Design the standing ring of a self-aligning ball bearing for wet food conveyors, which swivels in a spherical plastic seat, bored 0.08 mm under the ring's 52 mm sphere to hold it by friction, and must enter its housing edgewise through a slot 18.6 mm wide at its narrowest. Taking the plane of the ball centres as datum, nine 7.938 mm balls run on a 39 mm pitch circle with 0.025 mm radial play, round an inner ring of 34 mm, and their cage is 42.8 mm across; on each side a thin shield, 45.9 mm across as it enters, seats 5.7 mm from the datum and has its rim spread to 46.7 mm. A 2.5 mm ball must stand 0.9 mm out of the sphere, 9 degrees behind its crown, to stop creep; the bearing sees 5 kN standing and 1.5 kN at 300 rpm, and 20,000 are needed yearly.

A jam puts about 5 × 5 / 9 = 2.8 kN on one ball, so the raceway must be hard, and the water calls for stainless: 440C at 58 HRC. The ring is turned from a forged blank, drilled, hardened and ground.

At 15 mm wide it passes the slot with room to spare. The 44 mm bore clears the cage by 0.6 mm a side, and with the inner ring pushed over it opens a 10 mm gap for feeding the balls. The raceway's radius is 52% of the ball's diameter, and 2.5 mm of steel remains behind it.

Each shield groove is 46.7 mm across behind a 46.2 mm mouth: the rim enters freely and, once spread, can't come back. The stop ball presses into a 2.48 mm hole and rests on its drilled cone, which fixes how far it stands out. The 9 degree offset leaves about 1.8 mm between hole and raceway.

The part in FreeCAD (millimetres):

```python
"""Outer ring."""

import math
import FreeCAD as App
import Part
from FreeCAD import Vector

SLOT_ANGLE = 90  # the stop ball's place round the ring, in line with the housing's slot
SPHERE_D, OUTER_W, OUTER_BORE = 52, 15, 44
MOUTH_D, OUTER_CHAMFER = 46.2, 0.3
GROOVE_D, GROOVE_Z, GROOVE_W = 46.7, 5.7, 1.4  # takes the shield's rim
FACE = OUTER_W / 2
BALL_D = 7.938
PITCH_D = 39
RACE_R, PLAY = 0.52 * BALL_D, 0.025  # groove radius, and radial play in the normal group of ISO 9628; the seat's grip takes up a third of it
RACE_OFFSET = RACE_R - BALL_D / 2 - PLAY / 4  # a groove's centre from the pitch circle
STOP_D, STOP_PROUD, STOP_ANGLE = 2.5, 0.9, 9  # it lies this many degrees behind the crown, clear of the raceway
STOP_HOLE, STOP_POINT = 2.48, 118  # reamed; the soft ball is pressed down onto the drill's cone
STOP_R = SPHERE_D / 2 + STOP_PROUD - STOP_D / 2
STOP_CONE = STOP_HOLE / 2 / math.tan(math.radians(STOP_POINT / 2))
STOP_FLOOR = STOP_D / 2 / math.sin(math.radians(STOP_POINT / 2)) - STOP_CONE  # from the ball's centre to where the cone begins
STOP_PLACE = App.Placement(
    Vector(0, 0, 0),
    App.Rotation(Vector(0, 0, 1), SLOT_ANGLE) * App.Rotation(Vector(0, 1, 0), 90 + STOP_ANGLE),
) * App.Placement(Vector(0, 0, STOP_R), App.Rotation())

sphere_r = SPHERE_D / 2
race_x = PITCH_D / 2 - RACE_OFFSET
race_z = math.sqrt(RACE_R**2 - (OUTER_BORE / 2 - race_x) ** 2)  # where the raceway meets the bore
face_r = math.sqrt(sphere_r**2 - FACE**2)  # where the sphere meets the end face
chamfer_angle = math.asin(FACE / sphere_r) - OUTER_CHAMFER / sphere_r

# upper half of the section, from the raceway out to the sphere
upper = [
    Vector(OUTER_BORE / 2, 0, race_z),
    Vector(OUTER_BORE / 2, 0, GROOVE_Z),  # shield grooves
    Vector(GROOVE_D / 2, 0, GROOVE_Z),
    Vector(GROOVE_D / 2, 0, GROOVE_Z + GROOVE_W),
    Vector(MOUTH_D / 2, 0, GROOVE_Z + GROOVE_W),
    Vector(MOUTH_D / 2, 0, FACE),
    Vector(face_r - OUTER_CHAMFER, 0, FACE),
    Vector(sphere_r * math.cos(chamfer_angle), 0, sphere_r * math.sin(chamfer_angle)),
]
lower = [Vector(p.x, 0, -p.z) for p in reversed(upper)]
crown = Part.Arc(upper[-1], Vector(sphere_r, 0, 0), lower[0]).toShape()
race = Part.Arc(lower[-1], Vector(race_x + RACE_R, 0, 0), upper[0]).toShape()
section = Part.Wire(Part.makePolygon(upper).Edges + [crown] + Part.makePolygon(lower).Edges + [race])
ring = Part.Face(section).revolve(Vector(0, 0, 0), Vector(0, 0, 1), 360)

# the stop ball's hole
hole = Part.makeCylinder(STOP_HOLE / 2, STOP_D, Vector(0, 0, -STOP_FLOOR))
point = Part.makeCone(0, STOP_HOLE / 2, STOP_CONE, Vector(0, 0, -STOP_FLOOR - STOP_CONE))
drill = hole.fuse(point).transformed(STOP_PLACE.toMatrix())

result = ring.cut(drill)
Part.show(result)
```
